A mower's generator must turn at 4,000 rpm to give its 1,000 W, driven by an A-section V-belt, 13 x 8 mm, from a pulley of 100 mm pitch diameter at 3,000 rpm. Its 17 mm shaft, with a 5 mm key 12 mm long, points down: measured from the generator's mounting face, the shaft's shoulder is at 8 mm, the belt's mid-plane at 22 mm, the shaft's M6-tapped end also at 22 mm, and a flat guard at 37 mm. The retaining screw has a 4 mm head on a 25 x 4 mm washer; about 3 N m pass through the part, dust gets in, and 500 are made yearly.

The speeds fix the pitch diameter: 100 x 3,000 / 4,000 = 75 mm. At that size the belt's flanks close as it bends, so the groove is 34 degrees. It is 12 mm deep, which leaves air under the belt so that it drives on its flanks.

The rim is 18 mm wide and centred on the belt. Its upper face ends 5 mm short of the shaft's shoulder, and a 32 mm boss fills that distance.

From below, a recess 28 mm wide and 8 mm deep takes washer and screw head flush with the rim. On the outer face they would reach 39 mm down and hit the guard. The washer's seat lies 1 mm beyond the shaft's end, so the screw clamps the pulley against the shoulder.

C45 bar, turned: rim, groove and bore come from one chucking, so the groove runs true to the shaft. The keyway is broached, and zinc keeps off rust.

The model, in CadQuery:

```python
"""Generator pulley."""

import math
import cadquery as cq

BELT_W = 13
BELT_ABOVE_PITCH = 3.3
GROOVE_ANGLE, GROOVE_DEPTH = 34, 12  # ISO 4183, A section on pitch diameters up to 118; the belt's flanks close to this angle as it bends
GENERATOR_PULLEY_D = 75
PULLEY_W = 18
GENERATOR_SHAFT_D = 17
GENERATOR_KEY_W = 5
PULLEY_BOSS_D, PULLEY_BOSS_L, PULLEY_RECESS_D, PULLEY_RECESS_L = 32, 5, 28, 8


def tan(degrees):
    return math.tan(math.radians(degrees))


def keyway(bore, width, low, high):
    """Broached keyway toward +x."""
    return cq.Workplane("XY", origin=(0, 0, low)).box(keyway_top(bore, width), width, high - low, centered=(False, True, False))


def keyway_top(bore, width):
    return round(bore / 2 + width / 2 - 0.2, 1)


def pulley_rim(pitch_d):
    """Rim profile with its V groove, from the lower face to the upper."""
    r, half = pitch_d / 2 + BELT_ABOVE_PITCH, PULLEY_W / 2
    root = BELT_W / 2 - GROOVE_DEPTH * tan(GROOVE_ANGLE / 2)
    lower = [(r - 0.5, -half), (r, 0.5 - half), (r, -BELT_W / 2), (r - GROOVE_DEPTH, -root)]
    return lower + [(x, -z) for x, z in lower[::-1]]


# Origin in the belt's plane; its screw lies in a recess
bore, half, boss, recess = GENERATOR_SHAFT_D / 2, PULLEY_W / 2, PULLEY_BOSS_D / 2, PULLEY_RECESS_D / 2
top, seat = half + PULLEY_BOSS_L, PULLEY_RECESS_L - half
pulley = (
    cq.Workplane("XZ")
    .polyline([(bore, seat), (recess, seat), (recess, 0.5 - half), (recess + 0.5, -half), *pulley_rim(GENERATOR_PULLEY_D), (boss, half), (boss, top - 0.5), (boss - 0.5, top), (bore + 0.5, top), (bore, top - 0.5)])
    .close()
    .revolve(360, (0, 0, 0), (0, 1, 0))
    .cut(keyway(GENERATOR_SHAFT_D, GENERATOR_KEY_W, seat, top))
)

result = pulley
```
